At the left rear of a workstation, a post carries one end of three horizontal bars; a screen hangs from the upper two. The post stands on the deck, which is its datum. The bars are 40 mm square, centred 421, 559 and 718 mm up, and butt against its inner side. Each has an M8 thread in its end, 24 mm deep. At the post's front, a foot bracket up to 38 mm wide offers M8 holes 30, 103 and 138 mm up.

Someone may pull a corner of the screen with 100 N, up to 807 mm above the deck; this post takes up to 83 N of it. Users will later want to clamp small devices and cables at any height. Nothing should stick out on the outer side, where people pass. Nothing needs to stand higher than the top bar. Twenty a year.

Clamping things at any height calls for grooves along the whole post. I use stock 40 × 40 mm extruded profile in 6063 aluminium with an 8 mm slot in each face, sawn to length and anodised. The foot bracket's three screws go into nuts in the front slot, so the post needs no holes there.

It is 738 mm long, which ends it flush with the upper edge of the top bar: 718 + 20 mm.

Each bar is drawn against the post by one M8 screw from the outside. A 15 mm counterbore, 13 mm deep, passes the 12.2 mm slot, so the head bears on the solid core and lies below the outer face. That leaves 27 mm of post under the head; a 45 mm screw then has 18 mm of thread in the bar.

The three counterbored holes are the only machining after sawing.

The model, in CadQuery:

```python
"""Left upright.

The origin is at the middle of its length, 369 mm above the deck; +x looks outward and +y to the front.
DECK_Z and CROSSBAR_LEVELS are heights above the floor.
"""

import cadquery as cq

PROFILE, CORE_D = 40, 6.8
SLOT_W, SLOT_LIP, SLOT_ROOM, SLOT_DEEP = 8, 4.5, 20, 12.2
TIE_SUNK = 13  # head of a screw that draws a crossbar's end against another profile
DECK_Z = 760
LEFT_UPRIGHT_L = 738
CROSSBAR_LEVELS = (1181, 1319, 1478)
CLEAR = {2: 2.4, 2.5: 2.9, 3: 3.4, 4: 4.5, 5: 5.5, 6: 6.6, 8: 9}
COUNTERBORE = {3: 6.5, 4: 8, 5: 9.5, 6: 11, 8: 15}


def mirrored(points):
    """Half an outline, completed about the x axis."""
    return points + [(x, -y) for x, y in points[::-1] if y]


def slot_outline():
    """The groove in a profile's +x face."""
    face = PROFILE / 2
    return mirrored([(face, SLOT_W / 2), (face - SLOT_LIP, SLOT_W / 2), (face - SLOT_LIP, SLOT_ROOM / 2), (face - 7, SLOT_ROOM / 2), (face - SLOT_DEEP, 4.8)])


def profile(length):
    """Profile 40 x 40 with four grooves."""
    body = cq.Workplane("XY").box(PROFILE, PROFILE, length).edges("|Z").fillet(4)

    groove = cq.Workplane("XY", origin=(0, 0, -length / 2)).polyline(slot_outline()).close().extrude(length)
    for angle in (0, 90, 180, 270):
        body = body.cut(groove.rotate((0, 0, 0), (0, 0, 1), angle))

    corner = cq.Workplane("XY").box(6, 6, length).edges("|Z").fillet(2)
    for x in (-15, 15):
        for y in (-15, 15):
            body = body.cut(corner.translate((x, y, 0)))

    core = cq.Workplane("XY", origin=(0, 0, -length / 2)).circle(CORE_D / 2).extrude(length)
    return body.cut(core)


def upright_holes(length):
    return [(0, z - DECK_Z - length / 2) for z in CROSSBAR_LEVELS]


length = LEFT_UPRIGHT_L

result = (
    profile(length)
    .copyWorkplane(cq.Workplane("YZ", origin=(PROFILE / 2, 0, 0)))
    .pushPoints(upright_holes(length))
    .cboreHole(CLEAR[8], COUNTERBORE[8], TIE_SUNK)
)
```
